A line from a forearm device gives the hand a short tug, and this piece anchors the line in the palm.
- The hand is 35 mm thick at this place; each wearer's is measured.
- The line's anchor lies 38 mm in from the little-finger edge.
- The line pulls with up to 45 N toward the elbow, leaning about 13 degrees out of the palm.
- It is pinched on an M2 x 10 pan head screw, put in from the skin side, with a 5 mm washer outside. The head, 4 mm across and 1.6 mm high, must not touch the skin.
- Skin tape, 20 x 50 mm, helps to hold the piece.
- Fingers and thumb stay free, and the piece must come off quickly.
- Five a year, no two alike.

Since each wearer gets their own, the plate is printed in PA12 powder, which is tough enough to spring. It is printed lying on its edge, so that the hook bends along the layers.

The band is 22 mm wide and 2 mm thick. It lies 58 mm straight across the palm, turns round the little-finger edge and ends 16 mm along the back of the hand. Its gap is 32 mm, 3 mm under the hand's thickness, so it grips and still pulls off.

The pull's outward part is 45 N x sin 13° = 10 N. Even if the hook alone held it, 10 N x 39 mm / 14.7 mm³ gives 27 MPa, which PA12 bears.

A boss 9 mm across and 1.5 mm high makes room to sink the screw's head by 1.8 mm, with 1.7 mm of plastic left under it. Corners are R6 and edges rounded for the skin.

The model, in FreeCAD:

```python
"""Palm plate, from the back of the hand: X toward the palm, Y toward the little finger, Z toward the elbow.

The origin lies 46 mm in from the little-finger edge, midway across the band's width.
"""

import FreeCAD as App
import Part
from FreeCAD import Vector

M2_WIDE = 2.4
HAND_T, HAND_EDGE = 32, 46  # printed for each wearer, 3 under the hand's thickness, so that it springs on
PALM_W = 22
PALM_T = 2
PALM_R = 6
PALM_L = 58
PALM_BACK = 16
BOSS_Y, BOSS_D, BOSS_H = 8, 9, 1.5  # for the line's clamp
HEAD_SINK = (4.5, 1.8)  # keeps the head of the clamp's screw off the skin


def band_section(z):
    """Face of the hooked band, square to Z at the given height."""
    back_y = PALM_TURN_Y - PALM_BACK
    palm_y = PALM_TURN_Y - PALM_L
    mid_x = HAND_T / 2
    outer = [
        Vector(-PALM_T, back_y, z),
        Vector(-PALM_T, PALM_TURN_Y, z),
        Vector(mid_x, PALM_TURN_Y + HAND_T / 2 + PALM_T, z),
        Vector(HAND_T + PALM_T, PALM_TURN_Y, z),
        Vector(HAND_T + PALM_T, palm_y, z),
    ]
    inner = [
        Vector(HAND_T, palm_y, z),
        Vector(HAND_T, PALM_TURN_Y, z),
        Vector(mid_x, PALM_TURN_Y + HAND_T / 2, z),
        Vector(0, PALM_TURN_Y, z),
        Vector(0, back_y, z),
    ]
    curves = []
    for (a, b, top, c, d), following in ((outer, inner[0]), (inner, outer[0])):
        curves += [Part.LineSegment(a, b), Part.Arc(b, top, c), Part.LineSegment(c, d), Part.LineSegment(d, following)]
    return Part.Face(Part.Wire([c.toShape() for c in curves]))


PALM_TURN_Y = HAND_EDGE - HAND_T / 2

# It lies across the palm between the ball of the thumb and the knuckles' crease, and hooks round the little-finger edge
plate = band_section(-PALM_W / 2).extrude(Vector(0, 0, PALM_W))
corners = [e for e in plate.Edges if abs(e.Length - PALM_T) < 0.01]
plate = plate.makeFillet(PALM_R, corners)
rims = [
    e for e in plate.Edges
    if e.Length > PALM_T + 0.1 and (abs(e.CenterOfMass.z) > 0.1 or abs(e.Length - PALM_W) > 0.1)
]
plate = plate.makeFillet(PALM_T / 4, rims)

# Boss of the line's clamp, whose screw goes in from the skin side
X_DIR = Vector(1, 0, 0)
boss_top = HAND_T + PALM_T + BOSS_H
boss = Part.makeCylinder(BOSS_D / 2, BOSS_H, Vector(HAND_T + PALM_T, BOSS_Y, 0), X_DIR)
plate = plate.fuse(boss).removeSplitter()
plate = plate.makeFillet(PALM_T / 4, [e for e in plate.Edges if e.CenterOfMass.x > boss_top - 0.01])

skin = Vector(HAND_T, BOSS_Y, 0)
hole = Part.makeCylinder(M2_WIDE / 2, PALM_T + BOSS_H, skin, X_DIR)
head = Part.makeCylinder(HEAD_SINK[0] / 2, HEAD_SINK[1] + 1, skin - X_DIR, X_DIR)
plate = plate.cut(hole.fuse(head))

result = plate
Part.show(result)
```
